At the foot of a manipulator's boom, a hub turns on a fixed 40 mm pin between two bosses whose faces are 302 mm apart. The hub is welded through the boom's two side plates, which lie 80 to 90 mm either side of the middle, and two ribs at 54 to 62 mm; the smallest plate ends 42 mm from the axis. It takes 150 kN across the pin, and 5 kNm that tries to twist the boom sideways. Bought bushes (seat 44 mm, 40 mm long) and pin wipers (50 mm outside, 4 mm wide) go in it, and it must take grease in mud and dust. We build 30 a year.

The twist sets the length. At 300 mm, with 1 mm free at each end, the bushes' centres are 252 mm apart, so 5 kNm adds only 20 kN to each. With half of the 150 kN, a bush carries 95 kN on 40 × 40 mm, or 59 MPa at worst.

The sleeve is turned from S355, which welds to the boom's plates. Its outside is 69.7 mm. Where it leaves the side plate, 95 kN at 36 mm bends it at about 117 MPa.

Each end has a wiper seat, then the bush seat and a shoulder. Between the shoulders the bore is 41 mm, which leaves a grease chamber round the pin, fed by an M6 x 1 grease nipple at the middle. Its hole is drawn plain at 6 mm, but is drilled 5 mm and tapped. The seats are bored to size after welding, because the heat pulls them out of line.

The model, in build123d:

```python
"""Sleeve 40x300."""

import math
from build123d import *

WELD_GAP = 0.3  # on the diameter of a boss or bar in its cut hole
BOSS_D = {25: 44, 28: 44, 30: 54, 34: 54, 35: 60, 40: 70, 44: 70}  # by bore
BUSHES = {25: (28, 20), 30: (34, 30), 40: (44, 40)}  # seat and length by pin, ISO 3547
WIPER_W = 4
WIPER_RIM = 5
NIPPLE_D = 6  # DIN 71412 A


def spot(frame, point):
    """A point of a frame, in the frame that holds it."""
    return tuple((frame * Pos(*point)).position)


def outline(points):
    """A face through corners (x, y), rounded corners (x, y, r) and eyes."""
    if sum(a[0] * b[1] - b[0] * a[1] for a, b in zip(points, points[1:] + points[:1])) < 0:
        points = points[::-1]
    spots, wraps = [Vector(*p[:2]) for p in points], [p[2] if len(p) == 4 else 0 for p in points]
    ways, corners = [], []
    for k, a in enumerate(spots):
        n = (k + 1) % len(spots)
        run = spots[n] - a
        ways.append(run.normalized().rotate(Axis.Z, -math.degrees(math.asin((wraps[n] - wraps[k]) / run.length))))
    for k, p in enumerate(points):
        a, b, r = ways[k - 1], ways[k], p[2] if len(p) > 2 else 0
        turn = math.atan2(a.cross(b).Z, a.dot(b))
        turn += 2 * math.pi * (wraps[k] and turn < 0)
        out = Vector(a.Y, -a.X) * math.copysign(r, turn)
        centre = spots[k] if wraps[k] else spots[k] - a * r * abs(math.tan(turn / 2)) - out
        corners.append([centre + out.rotate(Axis.Z, math.degrees(turn) * f) for f in (0, 0.5, 1)])
    edges = []
    for c, following in zip(corners, corners[1:] + corners[:1]):
        if (c[0] - c[2]).length > 1e-6:
            edges.append(Edge.make_three_point_arc(*c))
        if (c[2] - following[0]).length > 1e-6:
            edges.append(Edge.make_line(c[2], following[0]))
    return Face(Wire(edges))


def turned(profile, on=Plane.XY, mode=Mode.ADD):
    """Revolves (radius, height) points about a plane's normal."""
    revolve(on.location * (Plane.XZ * outline(profile)), Axis(on.origin, on.z_dir), mode=mode)


def round_bar(d, a, b, mode=Mode.ADD):
    a, b = Vector(a), Vector(b)
    with Locations(Plane((a + b) / 2, z_dir=b - a)):
        Cylinder(d / 2, (b - a).length, mode=mode)


def grease_hole(d, r, at=Pos()):
    """From the axis of a hub out along its -x, through all within r."""
    round_bar(d, spot(at, (0, 0, 0)), spot(at, (-r - 3, 0, 0)), Mode.SUBTRACT)


def wiper_seat(pin_d, end):
    """From the end of a hub down to the seat of its bush."""
    r, seat = pin_d / 2 + WIPER_RIM, BUSHES[pin_d][0] / 2
    return [(r + 0.5, end), (r, end - 0.5), (r, end - WIPER_W), (seat + 0.5, end - WIPER_W), (seat, end - WIPER_W - 0.5)]


def hub(pin_d, d, length, bore=()):
    """A tube about its middle with a wiper's seat at each end, whose seats are bored to size after welding."""
    b, half = (d - WELD_GAP) / 2, length / 2
    top = [(b, half - 1), (b - 1, half), *wiper_seat(pin_d, half), *bore]
    turned(top + [(r, -z) for r, z in top[::-1]])


pin_d = 40
length = 300
bush_l = 0
hole = NIPPLE_D

seat, d = BUSHES[pin_d][0], BOSS_D[BUSHES[pin_d][0]]
shoulder = length / 2 - WIPER_W - (bush_l or BUSHES[pin_d][1])
with BuildPart() as piece:
    hub(pin_d, d, length, [(seat / 2, shoulder), (pin_d / 2 + 0.5, shoulder)])
    grease_hole(hole, d / 2)

result = piece.part
```
